Two ultrasonic sensors look ahead from the bumper of a following carrier, one on each side. The bracket holds one sensor. Distances are from the line of its two fixing screws, and from the sensor's middle.

- M5 screws come up from below, 17 and 37 mm toward the machine's middle, so left and right are mirrored. Nobody can hold a nut above them.
- The sensor looks forward and 23 degrees up. Its two 15 mm probes are 34 mm apart, each in a rubber ring that needs an 18 mm hole.
- The sensor's body is 64 x 24 mm and 11 mm thick, behind the probes; rain should not fall straight on it.
- A soft safety edge runs in front: steel may reach 15 mm ahead of the screws. Behind them, 45 mm is free.
- Allow a knock of 100 N at the top.
- 400 a year.

One bracket should serve both sides, so the foot has four 6.4 mm holes, 17 and 37 mm either way from the middle. Two of them get M5 clinch nuts, according to the side.

It is laser cut from 2.5 mm mild steel, 90 mm wide, and folded twice. The face is 54 mm high and leans back 23 degrees, which aims the sensor. A 22 mm roof, square to the face, covers the sensor's body. The foot runs 40 mm back, and the front fold stays about 12 mm ahead of the screws, inside the limit.

A 100 N knock at the top, 50 mm up, bends the foot with 5 N m. Both screws sit in one half of the foot, 45 mm wide. Across that half, less its two holes, that gives about 150 MPa; mild steel yields at 235 MPa. All four holes lie near the fold, which would pull them out of shape, so they are drilled after folding. The foot also has two slots, 14 x 7 mm.

The part in build123d (millimetres):

```python
"""Sensor bracket. The origin is the middle of its lower front edge; its foot has holes for either side."""

from math import cos, radians, sin
from build123d import *

SIDES = (-1, 1)  # left, right
Y = Vector(0, 1, 0)
Z = Vector(0, 0, 1)
BRACKET_T = 2.5
CLINCH = {3: (4.2, 6.3, 1.5), 4: (5.4, 7.9, 2), 5: (6.4, 8.7, 2)}  # hole, body, height
BUMPER_X = -516.5
BUMPER_SCREWS = (150, 170)
BRACKET_X = -531
BRACKET_Y = 187
BRACKET_W = 90
BRACKET_FOOT, BRACKET_FACE, BRACKET_ROOF, BRACKET_LEAN = 40, 54, 22, 23
FOOT_SLOT, FOOT_SLOT_X, FOOT_SLOT_PITCH = (14, 7), 28, 62
PROBE_RING = (14.5, 18)
PROBE_PITCH = 34
PROBE_UP = 31
BRACKET_NUTS = [(BUMPER_X - BRACKET_X, s * (BRACKET_Y - y)) for y in BUMPER_SCREWS for s in SIDES]


def bent_section(plane, outside, t):
    """A strip of thickness t whose outer face turns left at each point; the inside radius is t."""
    points = [Vector(p) for p in outside]
    normals = [Z.cross(b - a).normalized() for a, b in zip(points, points[1:])]
    pairs = zip([normals[0], *normals], [*normals, normals[-1]])
    inside = [p + (a + b) * (t / (1 + a.dot(b))) for p, (a, b) in zip(points, pairs)]
    with BuildSketch(plane) as section:
        with BuildLine():
            FilletPolyline(*points, radius=2 * t)
            FilletPolyline(*inside, radius=t)
            Line(points[0], inside[0])
            Line(points[-1], inside[-1])
        make_face()
    return section.sketch


BRACKET_PLANE = Plane((0, 0, 0), x_dir=Y, z_dir=(cos(radians(BRACKET_LEAN)), 0, -sin(radians(BRACKET_LEAN))))  # its face; Z points back

crest, eave = [(p.X, p.Z) for p in (BRACKET_PLANE.from_local_coords((0, BRACKET_FACE, back)) for back in (0, BRACKET_ROOF))]
with BuildPart() as bracket:
    extrude(bent_section(Plane.XZ, [eave, crest, (0, 0), (BRACKET_FOOT, 0)], BRACKET_T), BRACKET_W / 2, both=True)
    with BuildSketch(BRACKET_PLANE):
        with Locations((0, PROBE_UP)), GridLocations(PROBE_PITCH, 0, 2, 1):
            Circle(PROBE_RING[1] / 2)
    extrude(amount=BRACKET_T, mode=Mode.SUBTRACT)
    with Locations(*[(x, y, BRACKET_T) for x, y in BRACKET_NUTS]):
        Hole(CLINCH[5][0] / 2, BRACKET_T)
    with BuildSketch():
        with Locations((FOOT_SLOT_X, 0)), GridLocations(0, FOOT_SLOT_PITCH, 1, 2):
            SlotOverall(*FOOT_SLOT, rotation=90)
    extrude(amount=BRACKET_T, mode=Mode.SUBTRACT)

result = bracket.part
```
